A table grater needs a chute that holds the food over its drum and guides a hand-held pusher. Heights are from the drum's axis.

Requirements:
- It stands on a horizontal steel barrel, 38 mm outside radius and 0.8 mm thick, over a 64 x 44 mm opening (long side along the axis), and is joined to it for good.
- The pusher's plug is 63.6 x 43.6 mm at the top and narrows by 1° a side. Its 69 x 49 mm rim must land on the chute's edge at 76 mm, which keeps the plug off the teeth.
- A filling of 100 ml or more, to the brim.
- The drum drags the food against one long wall with 140 N; a hand may lean on the rim with 150 N.
- No gaps at the foot where crumbs collect. Food contact, wiped clean.
- Yearly need: 50,000.

A folded chute in 0.8 mm DC01 steel suits the volume, since one progressive die can notch, dimple and bend it. It welds readily to a steel barrel and is powder coated afterwards. Folding leaves one seam: the blank's ends meet in the middle of an end wall and are butt welded there, flush inside, before the chute goes on the barrel. The model shows the wall as welded, so it is drawn closed.

Outside it measures 66 x 46 mm, so the plug has 0.4 mm of room a side and the rim overhangs the edge by 1.5 mm all round. The end walls and corners are cut to the barrel's 38 mm radius and lie on it.

Each long wall turns outward into a flat tab, 7 mm wide, sloped at 42° so that it touches the barrel along a line. That line lies outside the wall, so the tab alone would miss the need for no gaps: it leaves a slit open to the food, about 1 mm high at its mouth and 4 mm deep, too wide for the coat to close. Both slits are therefore filled from inside with food-grade silicone after coating, each with a 62 mm bead wiped flush with the wall. The silicone is a neutral-curing one, as acid would rust any steel that the powder misses in the slit. Three dimples at 15 mm pitch in each tab make the projection welds. Shared over six spots, 140 N is about 23 N each in shear; the push also tips the chute, so the welds' peel is to be tested. The tabs taper from 62 to 50 mm. Inside bend radii are 1.2 mm at the corners and 0.8 mm at the tabs.

The part in CadQuery (millimetres):

```python
"""Hopper."""

from math import cos, radians, sin, sqrt
import cadquery as cq

SHEET = 0.8
BARREL_R = 38
BARREL_L = 84
HOPPER_X, HOPPER_L, HOPPER_W, HOPPER_TOP = 44, 66, 46, 76
HOPPER_CORNER, TAB_BEND = 1.2, 0.8  # inside radii
TAB_SLOPE, TAB_W, TAB_TIP_L, TAB_ROOT_L = 42, 7, 50, HOPPER_L - 2 * (HOPPER_CORNER + SHEET)
WELD_PITCH, WELD_D, WELD_H = 15, 2.4, 0.3
TAB_SIN, TAB_COS = sin(radians(TAB_SLOPE)), cos(radians(TAB_SLOPE))
HOPPER_FOOT = (BARREL_R + SHEET + TAB_BEND - (HOPPER_W / 2 + TAB_BEND) * TAB_SIN) / TAB_COS
CORNER_FOOT = sqrt(BARREL_R**2 - (HOPPER_W / 2 - SHEET) ** 2)

# Folded, with three weld dimples in each tab. End walls, corners and tabs all lie on the barrel
# Butt welded in the middle of an end wall. Silicone fills the slits under the long walls after coating
bend = cq.Vector(HOPPER_X, -HOPPER_W / 2 - TAB_BEND, HOPPER_FOOT)
out = cq.Vector(0, -TAB_SIN, TAB_COS)
tab = cq.Plane(origin=bend - out * (TAB_BEND + SHEET), xDir=(-1, 0, 0), normal=out)

barrel = cq.Workplane("YZ", origin=(HOPPER_X, 0, 0)).circle(BARREL_R).extrude(BARREL_L / 2, both=True)
hopper = (
    cq.Workplane("XY", origin=(HOPPER_X, 0, CORNER_FOOT))
    .rect(HOPPER_L, HOPPER_W)
    .extrude(HOPPER_TOP - CORNER_FOOT)
    .edges("|Z")
    .fillet(HOPPER_CORNER + SHEET)
    .faces("<Z or >Z")
    .shell(-SHEET)
    .cut(barrel)
    .cut(cq.Workplane("XY", origin=(HOPPER_X, 0, 0)).box(TAB_ROOT_L, 2 * HOPPER_W, 2 * HOPPER_FOOT))
)

# the tabs
tab_outline = (
    cq.Sketch()
    .polygon(
        [
            (-TAB_ROOT_L / 2, 0),
            (TAB_ROOT_L / 2, 0),
            (TAB_TIP_L / 2, TAB_W),
            (-TAB_TIP_L / 2, TAB_W),
            (-TAB_ROOT_L / 2, 0),
        ]
    )
    .vertices(">Y")
    .fillet(1)
)
tabs = (
    cq.Workplane("XY", origin=(HOPPER_X, 0, HOPPER_FOOT))
    .center(0, (SHEET - HOPPER_W) / 2)
    .rect(TAB_ROOT_L, SHEET)
    .revolve(90 - TAB_SLOPE, (0, -TAB_BEND - SHEET / 2), (-1, -TAB_BEND - SHEET / 2))
    .union(cq.Workplane(tab).placeSketch(tab_outline).extrude(SHEET))
)
hopper = hopper.union(tabs).union(tabs.mirror("XZ"))

cone = cq.Solid.makeCone(WELD_D / 2, WELD_D / 2 + WELD_H, WELD_H)
welds = (
    cq.Workplane("XY", origin=(HOPPER_X, 0, BARREL_R - WELD_H))
    .rarray(WELD_PITCH, 1, 3, 1)
    .eachpoint(lambda loc: cone.moved(loc), True)
)
for side in (1, -1):
    hopper = hopper.union(welds.rotate((0, 0, 0), (1, 0, 0), side * TAB_SLOPE))
    hopper = hopper.cut(welds.translate((0, 0, SHEET)).rotate((0, 0, 0), (1, 0, 0), side * TAB_SLOPE))

result = hopper
```
